- The user's own sensor leads, up to 3 mm thick, climb the left flank of a mobile robot and turn in over its deck. This part keeps them together and off the deck's raw edge.
- Datum: the deck's top edge on the left; heights from there, distances outward from the edge's face.
- The plywood edge is 18 mm high. Below it a 15 mm aluminium rail ends flush.
- At −33 mm a body cover begins, 8 mm outboard, and slopes outward going down. The leads lie on its outside.
- A sensor on that cover reaches to 72 mm ahead of the deck's rear corner. Anything that stands out more than 5 mm must stay ahead of it.
- No load but a tug on a lead. Leads are changed often, without tools.
- Cold and damp.
- 5 a year.

Leads that change often want a channel that takes them from the side, not clips. The part is a flat back with a duct on it, printed in one piece in PA12 and painted to match the body.

The back is 131 mm long, 33.5 mm high and 2.5 mm thick. It covers the plywood edge and the rail, and ends 0.5 mm above the body cover. It is held by adhesive tape, which suits a part that carries nothing and leaves the thin edge undrilled.

The duct is 78 mm wide inside and runs from 2.5 to 11.5 mm outboard. The cover's top edge lies at 8 mm, so 3.5 mm stay open outside it for a 3 mm lead. The duct rises 8 mm above the deck. Its walls are 2.5 to 3 mm, with a 4 mm radius on the two outer corners, where people brush past. It ends 76 mm ahead of the rear corner, clear of the sensor.

A duct that is closed all round would miss the need for leads that are changed without tools. A lead would have to be threaded through end first, and even the bare shell of a USB-A plug, 4.5 mm thick, doesn't pass the 3.5 mm at the bottom. So the outer wall has a slit 4 mm wide from top to bottom, in the middle of the duct. It leans 15 mm sideways over its height, so that a lead goes in from the side when it is held at the same lean, and doesn't slip out once it hangs upright. Square to the lean the slit is 3.8 mm wide, which a 3 mm lead passes.

The model, in build123d:

```python
"""Lead guard. A plate on the deck's left edge with a duct, open above and below and slit down its outer wall, for the leads that come up the flank.

Drawn in its place on the robot: z is the height above the ground, y runs from the robot's middle with the left side at -y, and x runs toward the rear.
The deck's top edge on the left lies at y = -135, z = 263, and its rear corner at x = 232.
"""

from build123d import *

BODY_TOP = 230
RAIL_H = 15
DECK_Y = 135
DECK_T = 18
DECK_Z = BODY_TOP + RAIL_H
DECK_TOP = DECK_Z + DECK_T
GUARD_X, GUARD_BOX_X, GUARD_TOP = (41, 172), (72, 156), 271
SLIT_W, SLIT_LEAN = 4, 15   # a lead goes in at the slit's lean, and stays in when it hangs upright


def block(xs, ys, zs, mode=Mode.ADD):
    low = Vector(min(xs), min(ys), min(zs))
    add(Solid.make_box(*(Vector(max(xs), max(ys), max(zs)) - low), Plane(low)), mode=mode)


with BuildPart() as guard:
    block(GUARD_X, (-DECK_Y, -DECK_Y - 2.5), (BODY_TOP + 0.5, DECK_TOP + 1))
    block(GUARD_BOX_X, (-DECK_Y, -DECK_Y - 14), (BODY_TOP + 0.5, GUARD_TOP))
    fillet(guard.edges().filter_by(Axis.Z).group_by(Axis.Y)[0], 4)
    block((GUARD_BOX_X[0] + 3, GUARD_BOX_X[1] - 3), (-DECK_Y - 2.5, -DECK_Y - 11.5), (BODY_TOP, GUARD_TOP), Mode.SUBTRACT)
    start = (sum(GUARD_BOX_X) - SLIT_W - SLIT_LEAN) / 2
    slit = [(start, BODY_TOP), (start + SLIT_W, BODY_TOP), (start + SLIT_W + SLIT_LEAN, GUARD_TOP), (start + SLIT_LEAN, GUARD_TOP)]
    extrude(Face(Wire.make_polygon([(x, -DECK_Y - 11, z) for x, z in slit])), 4, dir=(0, -1, 0), mode=Mode.SUBTRACT)   # through the outer wall only

result = guard.part
```
